Please design the piece that holds a stepper motor's rear bearing and joins the stator to a terminal housing.

Datum: the stack's rear face, z rearward, y towards the connector.

- Stack: honed bore 32.7 mm; the air gap is 0.1 mm.
- Bearing: 22 × 7 mm, front face at z = 1, free to slide, with 11 N sideways. Behind it come a 0.5 mm shim and a wave spring, 1.2 mm high when fitted, pushing with 31 N.
- Winding and circuit board: 34.6 to 50 mm across, pins up to z = 9.7, plus a 0.3 mm lining.
- Board header: 9.65 × 3.9 mm at y = −20.4, with a latch 0.8 mm proud towards the axis. It passes out to the rear.
- Four M3 tie screws from the front at (−14.8, 24.5), (−24.5, −14.8), (14.8, −24.5), (24.5, 14.8), reaching z = 6.3.
- Housing: front face at z = 13, bore 48 mm, O-ring 48 × 1.5. Four M3 screws at the same places mirrored in x reach 5.8 mm in.
- Outline: 57.2 mm square, like the housing's. The heads of four mounting screws, on a 47.2 mm square, pass along its corners and need 4.6 mm of room round their axes.

The joint to the housing must stop water jets and carry earth. Volume: 20,000 a year.

Two joints and a sliding bearing meet in 13 mm of length. A die casting in A380 gives the hollow shape, and machining is kept to the threads and the faces that locate or seal.

On the stator side, a 32.68 mm spigot and the 22.01 mm bearing seat are turned together, so the bearing is centred on the stator's bore. The seat's floor lies at z = 9.7, which is where bearing, shim and fitted spring end.

The room for winding and board is 10.5 mm deep. A window, 13 × 5.9 mm at the rear and slightly narrower inside for draft, lets the header and its latch through.

At the rear, an O-ring groove 2 mm wide and 1.15 mm deep squeezes the cord by 23%, while the bare face round it meets the housing and carries the earth. 1.35 mm of metal stays between groove and room. Four short arcs, 47.6 mm across, centre the housing with 0.2 mm of play a side. Blind threads, 7.4 mm deep in front and 6.7 mm behind, let no water through.

CAD program (CadQuery, mm):

```python
"""Rear shield."""

import math
import cadquery as cq

FRAME = 57.2
MOUNT_SQUARE = 47.2
FLUTE_R = 4.6
LOBE_R = 3.5
LOBE_X, LOBE_Y = 14.8, 24.5
TIE_SPOTS = [(-LOBE_X, LOBE_Y), (-LOBE_Y, -LOBE_X), (LOBE_X, -LOBE_Y), (LOBE_Y, LOBE_X)]  # tie screws
HOUSING_SPOTS = [(-x, y) for x, y in TIE_SPOTS]  # housing screws
FRONT_L = 9
STACK_L = 57
REAR_L = 13
SPIGOT_H = 1.2
SEAM = 0.4  # chamfers that mark the joints of the housing
REAR_Z = FRONT_L + STACK_L
SEAL_GROOVE_W, SEAL_GROOVE_DEPTH = 2, 1.15  # 23% squeeze, 77% fill
SEAL_STRETCH = 0.3  # on the bore, so that a ring stays in a groove that faces down
HOUSING_SEAL = 48
FACE_RELIEF = 0.15  # inside the groove the casting stands back and is left raw
STOCK = 0.4
DRAFT = 2
STEEP_DRAFT = 5  # on shallow pockets and pins
CAST_R = 1
LEAD_IN = 0.3
M3 = 3
M3_PITCH = 0.5
DRILL_POINT = 140
ROTOR_D = 32.5
AIR_GAP = 0.1
BORE = ROTOR_D + 2 * AIR_GAP
BEARING_W = 7
REAR_BEARING_Z = REAR_Z + 1
SHAFT_REAR = REAR_BEARING_Z + BEARING_W
SHIM_T = 0.5
WAVE_H = 1.2
SEAT_BORE = 22.01  # the middle of 22 H7
SPIGOT_D = BORE - 0.02
HUB_R = SPIGOT_D / 2 + 0.3
ROOM_R = 25.9
REAR_WALL = 2.5
REAR_DRAFT = 1.3
REAR_SEAT_FLOOR = SHAFT_REAR + SHIM_T + WAVE_H - REAR_Z
REAR_RELIEF_D = 16
PILOT_H, PILOT_T, PILOT_ARC, PILOT_PLAY = 2, 1.8, 16, 0.2
TIE_THREAD = 7.4
HOUSING_THREAD = 6.7
WINDOW_W, WINDOW_H, WINDOW_Y, WINDOW_R = 13, 5.9, -20.1, 1.8
HOUSING_BORE = 48


def slope(angle):
    return math.tan(math.radians(angle))


def polar(radius, angle):
    return radius * math.cos(math.radians(angle)), radius * math.sin(math.radians(angle))


def turned(points):
    """A section revolved about z, from (r, z) or (r, z, corner radius)."""
    outline = [p[:2] for p in points]
    section = cq.Sketch().polygon(outline + outline[:1])
    for r, z, radius in (p for p in points if len(p) == 3):
        section.reset().vertices(cq.selectors.NearestToPointSelector((r, z, 0))).fillet(radius)
    return cq.Workplane("XZ").placeSketch(section.reset()).revolve(360, (0, 0, 0), (0, 1, 0))


def drafted(sketch, start, end, angle):
    """A prism from z = start to z = end that narrows by the draft angle."""
    return cq.Workplane("XY").placeSketch(sketch).extrude(end - start, taper=angle).translate((0, 0, start))


def pin(d, start, end, angle=STEEP_DRAFT):
    """A round core pin or boss, d across at z = start."""
    return turned([(0, start), (d / 2, start), (d / 2 - abs(end - start) * slope(angle), end), (0, end)])


def drill_depth(thread, pitch):
    return thread + 1.5 * pitch + 0.15


def tapped_hole(d, pitch, thread):
    """A blind tapped hole with a sunk mouth, from z = 0 downward."""
    core, depth = (d - pitch) / 2, drill_depth(thread, pitch)
    return turned([(0, 0), (d / 2 + 0.1, 0), (d / 2, -0.1), (d / 2, -thread), (core, -thread), (core, -depth),
                   (0, -depth - core / slope(DRILL_POINT / 2))])


def body_outline():
    """The body's section: a square, fluted at the corners for the heads of the mounting screws."""
    flute = FRAME - MOUNT_SQUARE + 2 * FLUTE_R
    return (
        cq.Sketch()
        .rect(FRAME, FRAME)
        .rarray(FRAME, FRAME, 2, 2)
        .rect(flute, flute, mode="s")
        .reset()
        .vertices(cq.selectors.BoxSelector((-FRAME / 2 + 1, -FRAME / 2 + 1, -1), (FRAME / 2 - 1, FRAME / 2 - 1, 1)))
        .fillet(FLUTE_R)
        .reset()
        .vertices("<X or >X or <Y or >Y")
        .fillet(LOBE_R)
        .reset()
    )


def ring(d, bore, thickness):
    return cq.Workplane("XY").circle(d / 2).circle(bore / 2).extrude(thickness)


def seal_groove(bore):
    """The groove of an O-ring, from z = 0 downward."""
    inner = bore + SEAL_STRETCH
    return ring(inner + 2 * SEAL_GROOVE_W, inner, SEAL_GROOVE_DEPTH).translate((0, 0, -SEAL_GROOVE_DEPTH))


def pilots(d, start, end):
    """Four arcs on the diagonals that centre a piece in the housing's bore."""
    lean = (end - start) * slope(STEEP_DRAFT)
    sector = cq.Sketch().polygon([(0, 0), polar(d, -PILOT_ARC / 2), polar(d, PILOT_ARC / 2), (0, 0)])
    pilot = turned([(d / 2, start), (d / 2 - lean, end - LEAD_IN), (d / 2 - lean - LEAD_IN, end),
                    (d / 2 - PILOT_T + lean, end), (d / 2 - PILOT_T, start)])
    pilot = pilot.intersect(drafted(sector, start, end, STEEP_DRAFT))
    return [pilot.rotate((0, 0, 0), (0, 0, 1), angle) for angle in range(45, 360, 90)]


def shield_turning():
    """What the lathe takes off the shield's stator side, whose seat lies at z = 0 and faces down."""
    r, root = SPIGOT_D / 2, 0.3
    return turned([(FRAME, 0), (HUB_R + 0.5, 0), (HUB_R + 0.5, root), (r, root, 0.2), (r, -SPIGOT_H + LEAD_IN),
                   (r - LEAD_IN, -SPIGOT_H), (0, -SPIGOT_H), (0, -SPIGOT_H - 1), (FRAME, -SPIGOT_H - 1)])


def bearing_seat(mouth, floor):
    r = SEAT_BORE / 2
    return turned([(0, mouth), (r + LEAD_IN, mouth), (r, mouth + LEAD_IN), (r, floor, 0.2), (0, floor)])


SHIELD_PILOT_D = HOUSING_BORE - 2 * PILOT_PLAY


def rear_shield_casting():
    hub_top, floor, seat_floor = -SPIGOT_H, REAR_L - REAR_WALL, REAR_SEAT_FLOOR - STOCK
    lean = (floor + STOCK) * slope(DRAFT)
    seat = SEAT_BORE / 2 - STOCK
    casting = drafted(body_outline(), REAR_L - SEAM, REAR_L + STOCK, 45)
    casting = casting.union(drafted(body_outline(), REAR_L - SEAM, -STOCK, REAR_DRAFT))
    # Room for the coil ends and the circuit board, the hub, the pilots and the header's window
    casting = casting.union(pin(2 * HUB_R, -STOCK, hub_top))
    casting = casting.cut(turned([(HUB_R, -STOCK), (HUB_R + lean, floor, CAST_R / 2),
                                  (ROOM_R - lean, floor, CAST_R / 2), (ROOM_R, -STOCK)]))
    casting = casting.cut(turned([(0, hub_top), (seat + 0.1, hub_top), (seat - 0.35, seat_floor, CAST_R),
                                  (REAR_RELIEF_D / 2, seat_floor), (REAR_RELIEF_D / 2 - 0.3, floor, CAST_R), (0, floor)]))
    casting = casting.cut(pin(HOUSING_SEAL + SEAL_GROOVE_W, REAR_L + STOCK, REAR_L - FACE_RELIEF))
    for pilot in pilots(SHIELD_PILOT_D, REAR_L - FACE_RELIEF, REAR_L + PILOT_H):
        casting = casting.union(pilot)
    window = cq.Sketch().rect(WINDOW_W, WINDOW_H).vertices().fillet(WINDOW_R).reset()
    return casting.cut(drafted(window, REAR_L, floor - CAST_R / 2, 2 * DRAFT).translate((0, WINDOW_Y, 0)))


shield = (
    rear_shield_casting()
    .cut(shield_turning())
    .cut(bearing_seat(-SPIGOT_H, REAR_SEAT_FLOOR))
)
tie_hole = tapped_hole(M3, M3_PITCH, TIE_THREAD).rotate((0, 0, 0), (1, 0, 0), 180)
for x, y in TIE_SPOTS:
    shield = shield.cut(tie_hole.translate((x, y, 0)))
shield = shield.cut(ring(2 * FRAME, HOUSING_SEAL + SEAL_STRETCH, STOCK).translate((0, 0, REAR_L)))
shield = shield.cut(seal_groove(HOUSING_SEAL).translate((0, 0, REAR_L)))
housing_hole = tapped_hole(M3, M3_PITCH, HOUSING_THREAD)
for x, y in HOUSING_SPOTS:
    shield = shield.cut(housing_hole.translate((x, y, REAR_L)))

result = shield
```
